A pushrod that makes a robot finger's middle joint follow its base joint.
- Needed: 400 a year.
- Pins: two hardened journals, 2.97 mm across and 2.1 long between cheek and pin head, 33.28 mm apart.
- Force: up to 157 N, pushing, while both ends swing slowly in grease.
- Sideways, a cover runs 2.7 mm from the cheek.
- Round the base pin a curved hood passes 2.6 mm from the pin's centre.
- At full closing the hood's lip comes close to the rod: 3.3 mm along the line from the base pin to the far pin, and 1.1 mm off that line on the finger's pad side. The back side is free there.

The hood's lip decides the shape. A straight bar as wide as its eyes, 2.3 mm each side of the line, would run 1.2 mm into it. So the rod is cranked to the back near the base pin: a hollow of 4 mm radius lets the lip in, and a bulge behind gives back the width.

The crank puts the metal about 2.3 mm off the line of force. At 157 N that means 40 MPa of bending and 15 of compression in a section 5.2 × 2 mm, which phosphor bronze carries easily. Bronze also runs directly on the hardened pins, so the eyes need no bushes: 157 / (3 × 2) = 26 MPa in grease.

It is laser-cut from 2 mm strip. Both 3 mm eyes are then reamed in one jig, because their distance sets the finger's curl. The eyes' 2.3 mm radius stays 0.3 inside the hood.

CAD program (FreeCAD, mm):

```python
"""Finger coupler."""

import math
import FreeCAD as App
import Part
from FreeCAD import Vector

MIDDLE_AXIS = (-3, 33)  # from the base axis
BASE_ANCHOR, MIDDLE_CRANK = (6.3, -42), (8.2, 232)
BASE_COUPLER_T, BASE_EYE, BASE_HOLE = 2, 2.3, 3  # the greased eyes bear 26 MPa at 15 N on the tip


def polar(radius, angle, about=(0, 0)):
    return about[0] + radius * math.cos(math.radians(angle)), about[1] + radius * math.sin(math.radians(angle))


def bearing_of(a, b):
    return math.degrees(math.atan2(b[1] - a[1], b[0] - a[0]))


def belt(*wheels):
    """The face inside a belt that runs anticlockwise round wheels (x, y, r): r = 0 is a corner, r < 0 a hollow."""
    following_wheels = wheels[1:] + wheels[:1]
    spans = []
    for a, b in zip(wheels, following_wheels):
        normal = bearing_of(a, b) - math.degrees(math.acos((a[2] - b[2]) / math.dist(a[:2], b[:2])))
        spans.append((polar(a[2], normal, a), polar(b[2], normal, b), normal))
    edges = []
    for wheel, (start, end, normal), (following, _, next_normal) in zip(following_wheels, spans, spans[1:] + spans[:1]):
        edges.append(Part.LineSegment(Vector(*start, 0), Vector(*end, 0)).toShape())
        if math.dist(end, following) > 1e-6:
            # a hollow is followed clockwise
            turn = (next_normal - normal) % 360 if wheel[2] > 0 else -((normal - next_normal) % 360)
            middle = polar(wheel[2], normal + turn / 2, wheel)
            edges.append(Part.Arc(Vector(*end, 0), Vector(*middle, 0), Vector(*following, 0)).toShape())
    return Part.Face(Part.Wire(edges))


def crank_pin(middle):
    return polar(MIDDLE_CRANK[0], MIDDLE_CRANK[1] - middle, MIDDLE_AXIS)


ANCHOR_PIN = polar(*BASE_ANCHOR)
FINGER_COUPLER_L = math.dist(ANCHOR_PIN, crank_pin(0))


def coupler(length, thickness, hole, wheels):
    link = belt(*wheels).extrude(Vector(0, 0, thickness))
    holes = [Part.makeCylinder(hole / 2, thickness + 2, Vector(x, 0, -1)) for x in (0, length)]
    return link.cut(holes)


length = FINGER_COUPLER_L

result = coupler(length, BASE_COUPLER_T, BASE_HOLE, ((0, 0, BASE_EYE), (5.3, -4.3, -4), (length, 0, BASE_EYE), (6, 1.5, 3.5)))
Part.show(result)
```
